Inside each wheel of our dolly, two 12 × 28 × 8 ball bearings sit 26 mm apart, face to face, against shoulders in the hub. The hub's bore between them is Ø24. A fixed Ø12 axle, chamfered 0.5 mm at its ends, passes through both, and its end screws squeeze the inner rings together with up to 5 kN.

Design what stands between the inner rings and takes that squeeze. It must touch only the inner rings, whose outside is Ø17.1. The second bearing is pressed in before the axle goes through, and then nobody can reach inside. The axle must still slide in without hunting for the hole.

It stays dry and isn't serviced. Quantity: 96 a year, eight to a dolly.

The squeeze must pass from ring to ring without loading the balls, so the length is 26 mm, the same as the distance between the hub's shoulders. Both ends are faced square. The spacer must never be the shorter of the two, or the screws pull the inner rings in through the balls. The drawings therefore need 26 +0.06/+0.01 mm for the spacer and 26 0/−0.05 mm between the shoulders; the squeeze itself shortens the spacer by only 0.008 mm. For pressing, the first bearing stands with both rings on a flat Ø27 stub, or the press would load its balls through the spacer. The second bearing is pressed in by both rings at once, until its inner ring meets the spacer; its outer ring may then stand up to 0.11 mm off its shoulder.

A plain sleeve would do this, but before the axle is in it would drop to the side of the Ø24 bore and block the hole. I add a Ø23 collar, 6.5 mm long, at the middle. It lets the sleeve fall only 0.5 mm off centre, so the axle's chamfered end finds its way.

The ends are Ø16, inside the Ø17.1 rings, and the bore is 12.2. The ring-shaped section is 84 mm², so 5 kN gives 59 MPa. Free-cutting 303 stainless carries that and won't rust where nobody looks. It is turned and drilled from bar, parted off, then finished at the second end.

The model, in build123d:

```python
"""Bearing spacer."""

from functools import cache
from build123d import *

HUB_BOSS_W = 42
HUB_BORE = 24
AXLE_D = 12
WHEEL_BEARING_W = 8
AXLE_COLLAR_D = 16
BEARING_SPACER_L = HUB_BOSS_W - 2 * WHEEL_BEARING_W


@cache
def make_bearing_spacer():
    """Stands between a wheel's two inner rings; its collar keeps it in line with them until the axle is in."""
    with BuildPart() as p:
        Cylinder(AXLE_COLLAR_D / 2, BEARING_SPACER_L)
        Cylinder((HUB_BORE - 1) / 2, BEARING_SPACER_L / 4)
        Hole((AXLE_D + 0.2) / 2)
    return p.part


result = make_bearing_spacer()
```
